- Job: the upper plate of a camera suspension, which the owner slides under a quadcopter's belly and takes off again without tools.
- Datum: the belly's face (z = 0), midway between stop and catch; y forward.
- Rails: at y = ±15, each 11 mm long, 38.5 mm apart. Their lips reach 2.6 mm inward and leave a 1.85 mm slot.
- It enters from the rear. A stop stands at y = 24.25; a sprung catch, 7 mm wide and 1 mm deep, drops behind it at y = -24.25.
- Four rubber dampers hang from it at (±8, ±15). Each needs a 9 mm hole in a 1.6 mm wall, with room above for a bead 11.6 mm wide and 1.2 mm high.
- Two hooks from below, 1.3 x 12 mm, pass at x = ±8.65. They need 1 mm clear all round and 2.5 mm above the wall.
- Load: 4.3 N down.
- 200,000 a year.

The rails want a thin flat plate, while beads and hooks need height under the belly. I solve both with a dish: a 38 x 48 mm flange, 1.6 mm thick, slides in the rails with 0.25 mm of play, and the middle is sunk by 3.4 mm. That clears the 1.2 mm beads and the 2.5 mm hooks.

The sunk floor is 1.6 mm thick to suit the dampers' necks. It has four 9 mm holes and two windows of 3.3 x 14 mm, which leave the hooks their 1 mm.

The catch would fall into the dish as the plate slides past. A 1.2 mm rib along the middle, flush with the flange, carries it across until it drops behind the rear edge.

The plate is moulded in ABS. A load of 4.3 N is small for it, and dish and rib stiffen it further.

The model, in build123d:

```python
"""Camera mount. Drawn with the flange's upper face on z = 0; on the rails' lips that face hangs 0.25 mm below the belly."""

import math
from build123d import *

def tan(angle):
    return math.tan(math.radians(angle))


MOUNT = (38, 48)
MOUNT_T = 1.6
MOUNT_DROP = 3.4
DAMPER_X, DAMPER_Y = 8, 15
DAMPERS = [(x, y) for x in (-DAMPER_X, DAMPER_X) for y in (-DAMPER_Y, DAMPER_Y)]
DAMPER_NECK = 9
KEEPER_L = 12
KEEPER_T = 1.3
KEEPER_GAP = 1


def post(x, y, d, tip, root, draft=0.7):
    """A round post, d across at the height tip, that thickens toward the height root."""
    high, base = abs(root - tip), (Align.CENTER, Align.CENTER, Align.MIN)
    with BuildPart(Plane((x, y, tip), x_dir=(0.8, 0.6, 0), z_dir=(0, 0, root - tip))) as boss:
        if draft:
            Cone(d / 2, d / 2 + high * tan(draft), high, align=base)
        else:
            Cylinder(d / 2, high, align=base)
    return boss.part.solid()


def pad(x, y, length, width, tip, root, radius=0.0, draft=1.0, angle=0.0, edge=0.0):
    """A block, length x width at the height tip, that thickens toward root; radius rounds its corners, edge the rim of its tip."""
    high = abs(root - tip)
    grow = high * tan(draft)
    with BuildPart() as block:
        with BuildSketch():
            if radius == width / 2:
                SlotOverall(length + 2 * grow, width + 2 * grow)
            elif radius:
                RectangleRounded(length + 2 * grow, width + 2 * grow, radius + grow)
            else:
                Rectangle(length + 2 * grow, width + 2 * grow)
        extrude(amount=high, taper=draft)
        if edge:
            fillet(block.edges().group_by(Axis.Z)[-1], edge)
    return block.part.solid().rotate(Axis.X, 0 if tip > root else 180).rotate(Axis.Z, angle).translate((x, y, root))


def mount_dish(wall):
    return pad(0, 0, MOUNT[0] - 6.6 - 2 * wall, MOUNT[1] - 2 - 2 * wall, wall - MOUNT_T - MOUNT_DROP, 0, 5 - wall, 3)


def mount_room():
    """The dish's hollow. The shell's catch rides on its flush rib while the mount slides."""
    return mount_dish(MOUNT_T) - pad(0, 0, 1.2, MOUNT[1], 0, -MOUNT_DROP - MOUNT_T)


def damper_holes(top):
    return [post(x, y, DAMPER_NECK, top - MOUNT_T, top, 0) for x, y in DAMPERS]


with BuildPart() as mount:
    with BuildSketch():
        RectangleRounded(*MOUNT, 2)
    extrude(amount=-MOUNT_T)
    add(mount_dish(0))
    windows = [pad(side * (DAMPER_X + KEEPER_T / 2), 0, KEEPER_T + 2 * KEEPER_GAP, KEEPER_L + 2 * KEEPER_GAP, -MOUNT_DROP - MOUNT_T, -MOUNT_DROP, 0.4, 0) for side in (1, -1)]
    add([mount_room(), *damper_holes(-MOUNT_DROP), *windows], mode=Mode.SUBTRACT)

result = mount.part
```
